Please draw the socket end for our 1 m pool hose sections. Zero is the socket's mouth, depth counts inward.

What goes in is a standard 38 mm plug: 38 mm at the root, 37 mm at the tip, 26 long. At its root is a groove of 36.8 mm, 2.5 wide, then a ramp up to 37.9 mm at 3.7. A collar on the plug stops at your mouth. The joint must seal against 0.8 bar of suction with no loose seal to lose, hold a 150 N pull, and still come apart by hand with a twist.

At the other end a blown LDPE hose is fixed permanently. Its plain end is 41 mm across with a 0.9 mm wall, from 29.5 to 38 deep; beyond 38 it is 46 mm across and should look continuous with your part.

Chlorinated water to 32 °C, sun, and 300,000 pieces a year.

Sealing without a loose ring means that the socket itself must grip, so it has to be soft and true to size. LDPE, injection moulded, gives both, and it spin welds to the LDPE hose.

The bore follows the plug's taper, 0.1 mm tight a side over its length. Just inside the mouth a lip of 37 mm drops into the plug's groove. It catches 0.43 mm behind the ramp, and passing it stretches the mouth by 2.3 percent, which LDPE takes again and again. Whether it holds 150 N in warm water has to be pulled and measured.

The socket is 42 mm outside, a wall of 2.1 to 2.5 mm: enough to grip, thin enough to give. The same stretch lets the lip strip off the core once two slides have left the outside.

Behind the socket the part steps out to a 46 mm collar, flush with the hose, with a tapered seat 8.5 mm long for the weld.

The model, in OpenSCAD:

```openscad
// Female cuff.

$fn = 96;

PLAY = 0.2;  // a side, between mouldings
CUFF_R = 19;
CUFF_TIP_R = 18.5;
CUFF_LENGTH = 26;
CUFF_GRIP = 0.1;
// meant to go on and, with a twist, off with about 100 N, and to hold a straight 150 N in warm water; still to be measured
LATCH_DEEP = 0.6;
LATCH_WIDE = 2.5;
LATCH_RAMP = 1.2;
HOSE_COLLAR_R = 23;
HOSE_COLLAR = 21;
SOCKET_R = 21;
HOSE_WALL = 0.9;
HOSE_END_R = 20.5;
HOSE_LAP = 8.5;
HOSE_STOP = 9;
RIBS_FROM = CUFF_LENGTH + HOSE_COLLAR;
CUFF_TO = RIBS_FROM - HOSE_STOP;

// The standard taper, at a depth from the spigot's root or the socket's mouth.
function cuff_r(depth) = CUFF_R + (CUFF_TIP_R - CUFF_R) * depth / CUFF_LENGTH;

// The outline over the collar and back through the seat of the hose's end.
function collar_side() =
    let (seat = CUFF_TO - HOSE_LAP)
    [
        [HOSE_COLLAR_R - 0.8, CUFF_LENGTH + 0.25],
        [HOSE_COLLAR_R, CUFF_LENGTH + 1],
        [HOSE_COLLAR_R, CUFF_TO],
        [HOSE_END_R + 0.5, CUFF_TO],
        [HOSE_END_R - 0.01, CUFF_TO - 0.6],
        [HOSE_END_R - 0.15, seat],
        [HOSE_END_R - HOSE_WALL, seat]
    ];

lip_r = CUFF_R - LATCH_DEEP + CUFF_GRIP;
ramp = LATCH_WIDE + LATCH_RAMP - 0.4;

module cuff() {
    rotate_extrude()
        polygon(concat(
            [
                [SOCKET_R - 0.5, 0],
                [SOCKET_R, 0.6],
                [SOCKET_R - 0.2, CUFF_LENGTH]
            ],
            collar_side(),
            [
                [CUFF_TIP_R - CUFF_GRIP, CUFF_LENGTH],
                [cuff_r(ramp) - CUFF_GRIP, ramp],
                [lip_r, LATCH_WIDE - PLAY],
                [lip_r, LATCH_WIDE - 0.8],
                [CUFF_R, 0]
            ]
        ));
}

cuff();
```
